Design the fixed foot of a six-axis robot. Datum: waist axis, floor plate's top, x forward.

- Floor plate: round and diamond pins of 20 mm at (0, ±320), 25 high; M20 threads at (±280, ±318) and (±190, ±318).
- Waist reducer: stands at z = 145, with a 320 mm face, a 160 mm pilot and M16 threads, open downward, on a 280 circle at 42, 62, 82 and 102° and every 120° on. Its old grease leaves downward at (150, 0), past an O-ring of 10 x 2 mm, and must get out at the front.
- Turret: underside at z = 240, radius 257.
- Connector panel: upright at x = -392, 380 by 128 mm, centred at z = 82. The harness passes from it up the middle. Inside, within reach of the panel's window, a clamp on two M6 screws 40 mm apart holds it, with an M6 earth screw beside.
- Encoder batteries: a round cover of 136 mm stands on top at (-318, -112), z = 166, with four M4 screws on a 114 circle; the holder under it has two M4 screws 76 mm apart, and its leads go down inside.
- Waist stop: a pawl 25 thick swings 18° each way on a 20 mm radial pin, at radius 278, z = 74, 45° to the right of front. It bends at 7.8 kN m.

A hard stop tips the base with 22 kN m; the drive twists it with 9.8 kN m. Coolant runs down it. We need 2,000 a year.

The base must carry 22 kN m and still be hollow for the harness, so I cast it in ductile iron, upright over two cores, with 17 mm walls and 3° of draft.

The foot is 34 mm thick. With the outer screws at x = ±280 and the inner at ±190, tipping straight forward puts 22,000,000 × 280 / 458,000 = 13 kN on the worst, and tipping over a corner 16 kN, which is little for M20. Under the reducer I leave a 33 mm ceiling, and its screws go in from below. The twist makes 9.8 / 0.14 = 70 kN on their circle, or 6 kN each, which friction carries.

A cradle inside the wall holds the pawl in a 27 mm slot. Its V lets the pawl lean 18° and gives it a lip to bend over. The pin sits in a blind hole behind a screw plug.

A collar rises round the reducer to 6 mm below the turret, and a groove under the foot drains the inside. But the collar also makes a dish round the reducer: with no outlet, coolant that splashes through the gap stays there, and 8 mm of it reaches the reducer's seal. So a 10 mm hole goes down through the dish's 34 mm floor at (0, 182), clear of the harness, into the drained inside. The connector box is cast on at the back. Its sides have only 2° of draft and an upright back would have none, so the pattern leans the back by 1°, which leaves 6 mm to mill off at the foot instead of 3.

The model, in CadQuery:

```python
"""Base."""

import math
import cadquery as cq


class Bolts:
    def __init__(self, size, length, grip, places):  # places lie on the joint face, +z toward the head
        self.size, self.length, self.grip, self.places = size, length, grip, places


class Seat:
    def __init__(self, place, d, depth, lead=0):  # a bore under place, with its lead-in chamfer
        self.place, self.d, self.depth, self.lead = place, d, depth, lead


class Spot:
    def __init__(self, place, d, high):  # a round face, cleared so high above it
        self.place, self.d, self.high = place, d, high


class Drilled:
    def __init__(self, place, d, depth):
        self.place, self.d, self.depth = place, d, depth


WAYS = {"+X": (1, 0, 0), "-X": (-1, 0, 0), "+Y": (0, 1, 0), "-Y": (0, -1, 0), "+Z": (0, 0, 1), "-Z": (0, 0, -1)}
HERE, FLIP = cq.Location(), cq.Location((0, 0, 0), (1, 0, 0), 180)
UPRIGHT = cq.Location((0, 0, 0), (1, 0, 0), 90)


def facing(way, x=0, y=0, z=0):
    """A place whose own z axis points that way."""
    return cq.Location(cq.Plane((x, y, z), WAYS["+Y" if "X" in way else "+X"], WAYS[way]))


def pos(x, y, z=0):
    return cq.Location((x, y, z))


def up(z):
    return pos(0, 0, z)


def turn(angle):
    return cq.Location((0, 0, 0), (0, 0, 1), angle)


def polar(r, angle):
    return r * math.cos(math.radians(angle)), r * math.sin(math.radians(angle))


def ring(d, count, first=0):
    return [polar(d / 2, first + 360 * k / count) for k in range(count)]


def grid(x, y):
    return [(i * x / 2, j * y / 2) for i, j in ((1, 1), (-1, 1), (-1, -1), (1, -1))]


def pair(x):
    return [(-x / 2, 0), (x / 2, 0)]


def box(x0, x1, y0, y1, r=0):
    return [(x0, y0, r), (x1, y0, r), (x1, y1, r), (x0, y1, r)]


def both_sides(half):
    """Corners (x, y, radius), and their mirror image about the y axis."""
    return half + [(-x, *rest) for x, *rest in reversed(half)]


def faced(r, z):
    """The corners of a round rim that is faced at z, with its stock above."""
    return [(r, z - EDGE), (r - EDGE - STOCK, z + STOCK), (0, z + STOCK)]


def leaning(x, y, angle):
    """A point that is turned clockwise about the origin."""
    return tuple(a + b for a, b in zip(polar(x, -angle), polar(y, 90 - angle)))


def bolts(size, length, grip, face, points):
    return Bolts(size, length, grip, [face * pos(x, y) for x, y in points])


def moved(pattern, *places):
    return Bolts(pattern.size, pattern.length, pattern.grip, [place * p for place in places for p in pattern.places])


STOCK = 3  # on machined faces of castings
MILLED = 0.06  # more play in seats that are too large for the boring head
LEAD = 0.5
EDGE = 1.5  # the chamfer round faced rims; a pattern carries it through the stock
PITCH = {3: 0.5, 4: 0.7, 5: 0.8, 6: 1, 8: 1.25, 10: 1.5, 12: 1.75, 16: 2, 20: 2.5, 24: 3}
CLEARANCE = {3: 3.4, 4: 4.5, 5: 5.5, 6: 6.6, 8: 9, 10: 11, 12: 13.5, 16: 17.5, 20: 24}
TOOLING = 9  # holes by which castings are screwed down for milling
PORT = 10
PORT_THREAD = 10
CAP_STEP = 24
J1_PILOT = 160
FACE_STEP = (2.7, 1.6)


def between_cranks(d, *angles):
    return [polar(d / 2, post + a) for post in (60, 180, 300) for a in angles]


J1_CARRIER_BOLTS = bolts(16, 60, 33, FLIP, between_cranks(280, -30, -10, 10, 30))


def cap_bolts(d):
    return bolts(4, 30, CAP_STEP, HERE, ring(d - 22, 4, 45))


BATTERY_CAP = (136, 102, 72)
FOOT_OUTLINE, FOOT_HIGH = box(-345, 335, -352, 352, 60), 34
FOOT_BOLTS = bolts(20, 65, 39, HERE, grid(560, 636) + grid(380, 636))  # with a washer of 3
FOOT_SPOTS = [Spot(p * up(FOOT_BOLTS.grip - 3), 50, 10) for p in FOOT_BOLTS.places]
FOOT_DOWELS = [pos(0, y) for y in (-320, 320)]
FOOT_DOWEL = (20, 25)
FOOT_LIFTS = bolts(20, 30, 0, up(FOOT_HIGH), [(x, side * y) for x, y in ((-140, 320), (295, 235)) for side in (1, -1)])  # for DIN 580 eyebolts
WEEP = box(250, 340, -12, 12)  # a groove under the foot drains the base
BASE_OUTLINE = [(-330, -282, 60), (282, -282, 170), (282, 282, 170), (-330, 282, 60)]
BASE_HIGH, BASE_WALL, BASE_DRAFT = 160, 17, 3
COLLAR = [(230, 150), (257, 150), (247, 234, 4), (235, 234, 4)]
WAIST_Z = 145
J1_AT = up(WAIST_Z) * turn(252)  # the waist reducer's face, turned as its screws stand
BASE_CEILING = WAIST_Z - J1_CARRIER_BOLTS.grip
WAIST_FACE, CEILING_FACE = Spot(up(WAIST_Z), 340, 6), Spot(facing("-Z", z=BASE_CEILING), 320, 6)
WAIST_PILOT = Seat(up(WAIST_Z), J1_PILOT + MILLED, J1_CARRIER_BOLTS.grip, 1)
DISH_DRAIN = Drilled(pos(0, 182, WAIST_Z - 2), 10, 42)  # lets coolant out of the dish round the reducer, through a floor of 34
EARTH_BOLT = Bolts(6, 12, 2, [HERE])  # on a ring lug
LUG_X = -185  # the lug that carries the base's cable clamp and earth screw faces the panel's window
BASE_LUG, BASE_EARTH = box(LUG_X, LUG_X + 20, -118, -50, 3), facing("-X", LUG_X, -104, 96)
DRAIN_AT = pos(150, 0, WAIST_Z)
DRAIN_Z = 126
DRAIN_WAY, DRAIN_SEAT = Drilled(DRAIN_AT, 9, 24), Seat(DRAIN_AT, 14.5, FACE_STEP[1])
BASE_OUTLET = Drilled(facing("+X", 275, 0, DRAIN_Z), 9, 125)
PAWL_SIDE, PAWL_RADIUS, PAWL_Z, PAWL_LEAN = turn(-45), 278, 74, 18
PAWL_WIDE = 60
PAWL_THICK = 25
PAWL_PIN = (20, 65)
PAWL_LIP = 92
PAWL_AT = PAWL_SIDE * facing("+X", PAWL_RADIUS, 0, PAWL_Z)
CRADLE, CRADLE_SLOT, CRADLE_CHEEK, CRADLE_WALL = both_sides([(48, -52, 20), (66, 24, 16), (130, 40), (130, 80)]), PAWL_THICK + 2, 28, 47  # wall: from the pawl to the base's outside
CRADLE_FLOOR = -PAWL_WIDE / 2 - 8
CRADLE_VEE = both_sides([(34, CRADLE_FLOOR, 20), leaning(PAWL_WIDE / 2, 20, PAWL_LEAN), (*leaning(PAWL_WIDE / 2, PAWL_LIP, PAWL_LEAN), 12), (82, 98)])
PAWL_PLUG, PAWL_PLUG_PITCH, PAWL_PIN_SUNK = (22, 10), 1.5, 11  # the pin lies in a blind hole behind a screw plug
PAWL_MOUTH, PAWL_THREAD = Drilled(PAWL_AT * up(CRADLE_WALL), PAWL_PLUG[0] - PAWL_PLUG_PITCH, 22), PAWL_PIN_SUNK + 2
PAWL_PIN_HOLE = Drilled(PAWL_MOUTH.place, PAWL_PIN[0], PAWL_PIN_SUNK + PAWL_PIN[1] + 6)
CRADLE_DRAIN = Drilled(PAWL_AT * pos(0, CRADLE_FLOOR + 6, CRADLE_WALL + 2), 14, 44)
BASE_TOOLING = [Drilled(pos(x, y, FOOT_HIGH), TOOLING, FOOT_HIGH + 8) for x, y in grid(200, 650)]
PANEL_X, PANEL_Z, PANEL = -392, 82, 4
CONNECTOR_BOX = [(-208, -STOCK), (208, -STOCK), (202, BASE_HIGH + 2, 16), (-202, BASE_HIGH + 2, 16)]
PANEL_AT = facing("-X", PANEL_X, 0, PANEL_Z)
PANEL_WINDOW = box(-168, 168, -46, 46, 12)
PANEL_BOLTS = bolts(6, 12, PANEL, HERE, grid(360, 110) + [(0, 55), (0, -55)])
BATTERY_AT = pos(-318, -112, BASE_HIGH + 6)
BATTERY_FACE = Spot(BATTERY_AT, 146, 6)
HOLDER_BOLTS = bolts(4, 12, 4, BATTERY_AT, pair(76))
BATTERY_WAY = Drilled(BATTERY_AT * pos(0, 38), 12, 32)
TRUNK_SCREWS = bolts(6, 50, 42, HERE, pair(40))
BASE_CLAMP = facing("-X", LUG_X, -70, 71) * turn(90)


def outline(corners, place=HERE):
    """A closed wire through corners (x, y) or (x, y, radius)."""
    points, ends = [cq.Vector(c[0], c[1]) for c in corners], []
    for k, corner in enumerate(corners):
        p, r = points[k], corner[2] if len(corner) > 2 else 0
        if not r:
            ends.append((p,))
            continue
        a, b = (points[k - 1] - p).normalized(), (points[(k + 1) % len(points)] - p).normalized()
        half = a.getAngle(b) / 2
        ends.append((p + a * (r / math.tan(half)), p + (a + b).normalized() * (r / math.sin(half) - r), p + b * (r / math.tan(half))))
    rim = cq.Workplane(cq.Plane(place)).moveTo(ends[-1][-1].x, ends[-1][-1].y)
    for end in ends:
        rim = rim.lineTo(end[0].x, end[0].y)
        if len(end) > 1:
            rim = rim.threePointArc((end[1].x, end[1].y), (end[2].x, end[2].y))
    return rim.close()


def turned(profile, place=HERE):
    """Revolves corners (radius, z) about the place's z axis."""
    return outline(profile, place * UPRIGHT).revolve(360, (0, 0, 0), (0, 1, 0))


def slab(corners, z0, z1, place=HERE, taper=0):
    """Extrudes an outline from z0 to z1 of the place."""
    return outline(corners, place * up(z0)).extrude(z1 - z0, taper=taper)


def boss(d, z0, z1, place=HERE):
    return cq.Workplane(cq.Plane(place * up(z0))).circle(d / 2).extrude(z1 - z0)


def sunk(profile, places):
    """One turned shape at each place."""
    tool = turned(profile).val()
    return cq.Workplane("XY").newObject([tool.moved(place) for place in places])


def bore(seat):
    r, lead = seat.d / 2, seat.lead
    mouth = [(r, -lead), (r + lead, 0)] if lead else [(r, 0)]
    return turned([(0, -seat.depth), (r, -seat.depth), *mouth, (0, 0)], seat.place)


def drill(hole):
    """A hole to the drill's tip."""
    d, depth = hole.d, hole.depth
    return turned([(0, -depth), (d / 2, 0.3 * d - depth), (d / 2, 2), (0, 2)], hole.place)


def thread_depths(pattern):
    """How deep the tap goes, and the tip of its drill."""
    thread = math.ceil(pattern.length - pattern.grip + 1.5 * PITCH[pattern.size])
    return thread, math.ceil(thread + 2 * PITCH[pattern.size] + 0.3 * pattern.size)


def tap(pattern):
    (thread, tip), r, core = thread_depths(pattern), pattern.size / 2, (pattern.size - PITCH[pattern.size]) / 2
    return sunk([(0, -tip), (core, 0.6 * core - tip), (core, -thread), (r, -thread), (r, 0), (0, 0)], pattern.places)


def tap_through(pattern, depth):
    return sunk(box(0, pattern.size / 2, -depth, 0), pattern.places)


def countersink(d, places):
    """Breaks the mouths of holes that stay open."""
    return sunk([(0, -d / 2 - LEAD), (d / 2 + LEAD, 0), (0, 0)], places)


def clear(pattern):
    """Clearance holes through the grip."""
    return sunk(box(0, CLEARANCE[pattern.size] / 2, 0, pattern.grip), pattern.places)


def base_outside():
    connector_box = slab(CONNECTOR_BOX, PANEL_X, -270, facing("+X")).faces("<X").edges().chamfer(EDGE)
    part = (
        slab(BASE_OUTLINE, -STOCK, BASE_HIGH, taper=BASE_DRAFT)
        .edges(">Z")
        .fillet(14)
        .union(slab(FOOT_OUTLINE, -STOCK, FOOT_HIGH, taper=BASE_DRAFT))
        .edges()
        .filter(lambda e: abs(e.Center().z - FOOT_HIGH) < 0.1)
        .fillet(6)
        .union(connector_box)
        .union(turned(COLLAR))
        .union(turned([(0, -12), (70, -12), *faced(69.5, 0)], BATTERY_AT))
    )
    for spot in FOOT_SPOTS:
        part = part.union(turned([(0, -6), (24, -6), *faced(23, 0)], spot.place))
    return part.cut(turned([(0, WAIST_Z + STOCK), (164, WAIST_Z + STOCK), (168, WAIST_Z - 2), (196, WAIST_Z - 2, 4), (200, BASE_HIGH + 1), (0, BASE_HIGH + 1)]))


def base_rooms():
    inside = [(x - math.copysign(BASE_WALL, x), y - math.copysign(BASE_WALL, y), r - BASE_WALL) for x, y, r in BASE_OUTLINE]
    part = (
        slab(inside, -STOCK, BASE_HIGH - 20, taper=BASE_DRAFT)
        .cut(turned([(0, BASE_CEILING - STOCK), (210, BASE_CEILING - STOCK), (232, BASE_HIGH - 20), (0, BASE_HIGH - 20)]))
        .cut(slab(BASE_LUG, 32, BASE_CEILING))
        .cut(slab(box(-14, 14, -14, 30, 8), -80, 0, BASE_OUTLET.place))
        .cut(slab(CRADLE, -CRADLE_SLOT / 2 - CRADLE_CHEEK, CRADLE_WALL, PAWL_AT))
        .union(slab(CRADLE_VEE, -CRADLE_SLOT / 2, CRADLE_SLOT / 2, PAWL_AT))
        .union(slab(WEEP, -STOCK - 12, 5))
        .union(boss(WAIST_PILOT.d - 2 * STOCK, 0, WAIST_Z + 40))
        .union(slab(PANEL_WINDOW, -110, 40, PANEL_AT))
    )
    for hole in BASE_TOOLING:
        part = part.union(boss(24, -FOOT_HIGH - STOCK - 12, 7 - FOOT_HIGH, hole.place))
    return part.union(slab(box(-184, 184, -58, 60, 12), -110, -22, PANEL_AT))


FOOT_DOWEL_HOLES = [Drilled(place * up(FOOT_HIGH), FOOT_DOWEL[0], FOOT_HIGH + 8) for place in FOOT_DOWELS]

part = base_outside().cut(base_rooms())
part = part.cut(slab(box(-500, 500, -500, 500), -STOCK - 12, 0))  # the foot's underside is milled
for spot in (WAIST_FACE, CEILING_FACE, BATTERY_FACE, *FOOT_SPOTS):
    part = part.cut(boss(spot.d, 0, spot.high, spot.place))
part = part.cut(bore(WAIST_PILOT)).cut(bore(DRAIN_SEAT))
part = part.cut(clear(FOOT_BOLTS)).cut(clear(moved(J1_CARRIER_BOLTS, J1_AT)))
for pattern in (moved(PANEL_BOLTS, PANEL_AT), moved(TRUNK_SCREWS, BASE_CLAMP), moved(EARTH_BOLT, BASE_EARTH), moved(cap_bolts(BATTERY_CAP[0]), BATTERY_AT), HOLDER_BOLTS):
    part = part.cut(tap(pattern))
part = part.cut(tap_through(FOOT_LIFTS, FOOT_HIGH))
for hole in (BATTERY_WAY, DRAIN_WAY, DISH_DRAIN, PAWL_PIN_HOLE, PAWL_MOUTH, CRADLE_DRAIN, *FOOT_DOWEL_HOLES, *BASE_TOOLING):
    part = part.cut(drill(hole))
part = part.cut(countersink(FOOT_LIFTS.size, FOOT_LIFTS.places))
for hole in FOOT_DOWEL_HOLES + BASE_TOOLING:
    part = part.cut(countersink(hole.d, [hole.place]))
part = part.cut(boss(PAWL_PLUG[0], -PAWL_THREAD, 2, PAWL_MOUTH.place))
# the outlet is tapped at the mouth
part = part.cut(drill(BASE_OUTLET)).cut(boss(PORT, -PORT_THREAD, 2, BASE_OUTLET.place))

result = part
```
